- Job: gives screws and dowels a hold inside a hollow base rail of a bench instrument.
- The rail is a stainless box tube, 313 mm long, 1.5 mm wall, 17 wide by 12 high inside, with 1 mm inside corners. End plugs fill the first and last 8 mm.
- Datum: the tube's rear end, on its centre line. M4 screws come down through the top wall at 14, 50, 123.5 and 287.5 mm and reach 8.5 to 9 mm below that wall.
- Two 4 mm dowels stand upright at 24 and 82 mm and square the sheet-metal base to the rail. They must not work loose.
- Load: up to 220 N pull on one screw when somebody leans on the machine.
- Indoors, with occasional splashes.
- 2,000 a year.

The tube's 1.5 mm wall would hold only two turns of an M4 thread, so the threads need a body behind it. I saw 6061-T6 flat bar, 16 by 11.5 mm, which slides into the 17 by 12 mm tube and is drawn up against the top wall by the screws. That isn't a stock size, so the bar is extruded to order. Its edges are rounded by 0.5 mm; a sharp edge would foul the tube's 1 mm corners and keep the bar off the wall.

The screws engage by at least 8.5 mm, twice their diameter. At 220 N the thread sees about 220/(π x 4 x 8.5/2) = 4 MPa.

The bar runs from 8 to 304 mm. It stops on the rear plug, which sets its holes under the tube's, and has 1 mm free at the front. The dowel holes are reamed to 4 N7 (3.984 to 3.996 mm), with a 0.4 mm lead-in. An m6 dowel (4.004 to 4.012 mm) is then 0.008 to 0.028 mm too large for its hole, a press fit; in an H7 hole it could be 0.008 mm loose. All holes go right through and are made in one jig, so threads and dowels keep their distances.

CAD program (FreeCAD, mm):

```python
"""Rail core.

x = 0 lies 6 mm behind the tube's rear end; z = 0 is the bar's top face, 6 mm above the tube's centre line.
"""

import FreeCAD as App
import Part
from FreeCAD import Vector

Z = Vector(0, 0, 1)
LEAD_IN = 0.4
RAIL_X0 = 6
RAIL_X1 = 319
CORE_W, CORE_H, CORE_R = 16, 11.5, 0.5  # a bar in each rail carries its threads and dowels
DOWEL_D = 4
DOWEL_XS = (30, 88)
PLUG_IN = 8
PEDESTAL_SCREW_XS = (20, 56)
RACK_X = 217.5
RACK_SEATS = (-88, 76)  # the two front screws, from RACK_X


def holes(shape, points, way, d, depth, lead_in=0):
    """Holes into the face that looks along way."""
    down = way * -1
    for p in points:
        shape = shape.cut(Part.makeCylinder(d / 2, depth, p, down))
        if lead_in:
            shape = shape.cut(Part.makeCone(d / 2 + lead_in, d / 2, lead_in, p, down))
    return shape


CROSS_XS = [RACK_X + seat for seat in RACK_SEATS]
RAIL_SCREW_XS = (*PEDESTAL_SCREW_XS, *CROSS_XS)
CORE_X0, CORE_X1 = RAIL_X0 + PLUG_IN, RAIL_X1 - PLUG_IN - 1  # it stops on the rear plug

core = Part.makeBox(CORE_X1 - CORE_X0, CORE_W, CORE_H, Vector(CORE_X0, -CORE_W / 2, -CORE_H))
long_edges = [e for e in core.Edges if abs(e.Length - (CORE_X1 - CORE_X0)) < 1e-6]
core = core.makeFillet(CORE_R, long_edges)
core = holes(core, [Vector(x, 0, 0) for x in RAIL_SCREW_XS], Z, 4, CORE_H)
core = holes(core, [Vector(x, 0, 0) for x in DOWEL_XS], Z, DOWEL_D, CORE_H, LEAD_IN)

result = core
Part.show(result)
```
